This frame is the shell of a controller box that stands on a ceiling robot's mounting plate. The datum is the plate's top face at the box's middle: x along, y across, z up.

- Plate: six M5 screws come up at x ±180, y 0 and ±50.
- Two side panels, 366 mm long and 2.5 mm thick, reach z 306. Their outer faces are 156 mm apart. Each has M3 screws at z 300.5 (x ±59.25, ±177.75) and at x ±177.75 (z 97.2, 198.8).
- Connector panel on the +x end: 140 x 238 x 2 mm, centred at z 135. M3 screws at y ±64, z 23, 135 and 247. Sockets behind it need 112 x 214 mm.
- Two lifting handles: M6 legs at x ±149, y ±58, nuts inside. Together they lift 30 kg.
- It is lowered over an upright sheet at y 0, from x -168.5 to 153.5 and 292 mm high.
- It passes a window 410 x 165 mm.
- Dry hall; 300 a year.

The frame has to hold two large panels, a connector panel and the handles, yet drop over finished electronics. That makes it an arch, open below and on both broad sides.

I sand cast it in A356. One pattern gives walls, screw ribs and feet together, which suits 300 a year. It parts at the middle of its width with 1° of draft each way, so the wall grows from 5 mm at the rims to 7.7 mm at the middle.

Ribs stand where the panel screws need thread; at the rims they reach 13 mm in from the outside. Milled rebates 2.5 mm deep set the panels flush inside a 3 mm rim. A core forms the connector window and its seat.

Under the handles, flats milled above and below leave a 4.5 mm roof, so ferrules and nuts sit square. An open arch is awkward to clamp, so six cast lugs inside screw it to the milling fixture. They stay in place, clear of the upright sheet.

The model, in CadQuery:

```python
"""Base frame. The origin is on the plate's top face, 52.5 mm toward -x from the box's middle."""

import math
import cadquery as cq


def tan(angle):
    return math.tan(math.radians(angle))


def pairs(*points):
    """Points and their mirror images across the x axis."""
    return [(x, side * y) for x, y in points for side in (-1, 1)]


PITCH = {3: 0.5, 4: 0.7, 5: 0.8, 6: 1}
CORE = {3: 2.5, 4: 3.3, 5: 4.2, 6: 5}
CLEAR = {3: 3.4, 4: 4.5, 5: 5.5, 6: 6.6}
SHEET_T = 2.5
BOX_X, BOX_L, BOX_W, BOX_H = 52.5, 373, 156, 309.5
FRAME_R, FRAME_WALL, FRAME_RIM, FRAME_DRAFT = 4.5, 5, 3, 1
RIB_W, RIB_H, FOOT_H = 9, 13, 16  # ribs that take the panel screws
FOOT_SCREWS = [(BOX_X + side * (BOX_L / 2 - 6.5), y) for side in (-1, 1) for y in (-50, 0, 50)]
SCREW_DX, SCREW_RISE, SCREW_LOW = 118.5, 305, -4.5
SCREW_XS = [BOX_X + (k - 1.5) * SCREW_DX for k in range(4)]
SCREW_ZS = [SCREW_LOW + k * SCREW_RISE / 3 for k in range(4)]
FRAME_SCREWS = [(x, SCREW_ZS[3]) for x in SCREW_XS] + [(x, z) for x in (SCREW_XS[0], SCREW_XS[3]) for z in SCREW_ZS[1:3]]
PANEL_Y, PANEL_GAP, PANEL_R = BOX_W / 2 - SHEET_T, 0.5, 3
HANDLE_XS = [BOX_X - 149, BOX_X + 149]
HANDLE_D = 6
HANDLE_SPAN = 116
HANDLE_LEGS = pairs(*[(x, HANDLE_SPAN / 2) for x in HANDLE_XS])
HANDLE_LAND, HANDLE_WALL = (24, 28, 5), 4.5  # flats for ferrules and nuts: width, depth, end radius; the roof between them
LUG, LUG_HOLE, LUG_INSET = (16, 12, 10), 5, 11.7  # by which the casting is screwed to its fixture: reach from the outside, width, thickness
LUGS = [(BOX_X - BOX_L / 2, 50, 0), (BOX_X - BOX_L / 2, 250, 0), (BOX_X + BOX_L / 2, 21, 180), (BOX_X + BOX_L / 2, 262, 180), (-50, BOX_H, -90), (155, BOX_H, -90)]  # x, z, way inward
PORT_X = BOX_X + BOX_L / 2 - 1
PORT_Z = 135
PORT_PANEL, PORT_WINDOW = (140, 238), (112, 214)
PORT_SCREWS = [(y, PORT_Z + z) for y in (-64, 64) for z in (-112, 0, 112)]


def drill(plane, points, d, depth):
    """Round holes; the depth's sign is the way along the workplane's normal."""
    return plane.pushPoints(points).circle(d / 2).extrude(depth)


def tap(plane, points, size, depth, blind=True):
    """Metric threads; a blind one is drilled three pitches deeper."""
    holes = drill(plane, points, size, depth)
    if blind:
        holes = drill(holes, points, CORE[size], depth + math.copysign(3 * PITCH[size], depth))
    return holes


def rounded(corners):
    """A polygon from (x, y, radius) corners."""
    outline = cq.Sketch().polygon([c[:2] for c in corners + corners[:1]])
    for x, y, radius in corners:
        if radius:
            outline = outline.reset().vertices(cq.selectors.NearestToPointSelector((x, y, 0))).fillet(radius)
    return outline.reset()


def window(x0, x1, y0, y1, radius):
    return rounded([(x0, y0, radius), (x1, y0, radius), (x1, y1, radius), (x0, y1, radius)])


LUG_PLACES = [cq.Workplane("XZ", origin=(x, 0, z)).transformed(rotate=(0, 0, way)) for x, z, way in LUGS]


def frame_section(y):
    """The arch's section at a distance y from its middle; the draft thins it toward the ends."""
    drop = y * tan(FRAME_DRAFT)
    crown = BOX_W / 2 * tan(FRAME_DRAFT) - drop
    half, top, wall, rib, width = BOX_L / 2 + crown, BOX_H + crown, FRAME_WALL + 2 * crown, RIB_H + 2 * crown, RIB_W / 2 + crown
    root, tip, corner, foot = 3 + drop, 2 + crown, RIB_H + 2 * crown + 1, FOOT_H - drop
    inside = [(half - rib, -10, 0), (half - rib, foot, tip), (half - wall, foot, root)]
    for z in SCREW_ZS[1:3]:
        inside += [(half - wall, z - width, root), (half - rib, z - width, tip), (half - rib, z + width, tip), (half - wall, z + width, root)]
    inside += [(half - wall, top - corner, root), (half - corner, top - corner, tip), (half - corner, top - wall, root)]
    x = SCREW_DX / 2
    inside += [(x + width, top - wall, root), (x + width, top - rib, tip), (x - width, top - rib, tip), (x - width, top - wall, root)]
    right = [(half, top, FRAME_R + crown), (half, -10, 0), *inside]
    return rounded([(-x, z, r) for x, z, r in right] + right[::-1])


def frame_casting():
    """The frame as cast: an arch, drafted from its middle, with a rib for each pair of panel screws and six clamping lugs."""
    casting = (
        cq.Workplane("XZ", origin=(BOX_X, 0, 0))
        .placeSketch(frame_section(0), frame_section(BOX_W / 2).moved(cq.Location(cq.Vector(0, 0, BOX_W / 2))))
        .loft(ruled=True)
        .mirror("XZ", union=True)
    )
    for place in LUG_PLACES:
        lug = place.placeSketch(window(1, LUG[0], -LUG[1] / 2, LUG[1] / 2, 3)).extrude(LUG[2] / 2, both=True, taper=2 * FRAME_DRAFT)
        casting = casting.union(lug)
    return casting


def frame_rebate():
    half = BOX_L / 2 - FRAME_RIM
    return window(BOX_X - half, BOX_X + half, -20, BOX_H - FRAME_RIM, PANEL_R + PANEL_GAP)


def port_window(size, radius):
    return window(-size[0] / 2, size[0] / 2, PORT_Z - size[1] / 2, PORT_Z + size[1] / 2, radius)


def port_recess():
    """Seat and window of the connector panel; a core forms both"""
    plane = cq.Workplane("YZ", origin=(PORT_X, 0, 0))
    seat = plane.placeSketch(port_window([v + 2 for v in PORT_PANEL], 7)).extrude(5)
    return seat.union(plane.placeSketch(port_window(PORT_WINDOW, 7)).extrude(-RIB_H - 2))


def handle_land(x, low):
    width, _, radius = HANDLE_LAND
    return window(x - width / 2, x + width / 2, low, low + 12, radius)


frame = frame_casting().cut(cq.Workplane("XY", origin=(BOX_X, 0, -10)).box(2 * BOX_L, 2 * BOX_W, 20))
for side in (-1, 1):
    face = cq.Workplane("XZ", origin=(0, -side * BOX_W / 2, 0))
    frame = frame.cut(face.placeSketch(frame_rebate()).extrude(-side * SHEET_T))
    for x in HANDLE_XS:
        for low in (BOX_H - HANDLE_WALL - 12, BOX_H):
            frame = frame.cut(face.placeSketch(handle_land(x, low)).extrude(-side * HANDLE_LAND[1]))
    frame = frame.cut(tap(cq.Workplane("XZ", origin=(0, -side * PANEL_Y, 0)), FRAME_SCREWS, 3, -side * 8))
frame = frame.cut(tap(cq.Workplane("XY"), FOOT_SCREWS, 5, 10))
for place in LUG_PLACES:
    frame = frame.cut(place.moveTo(LUG_INSET, 0).circle(LUG_HOLE / 2).extrude(LUG[2] / 2, both=True))
frame = frame.cut(drill(cq.Workplane("XY", origin=(0, 0, BOX_H)), HANDLE_LEGS, CLEAR[HANDLE_D], -HANDLE_WALL))
frame = frame.cut(port_recess())
frame = frame.cut(tap(cq.Workplane("YZ", origin=(PORT_X, 0, 0)), PORT_SCREWS, 3, -FRAME_WALL, blind=False))

result = frame
```
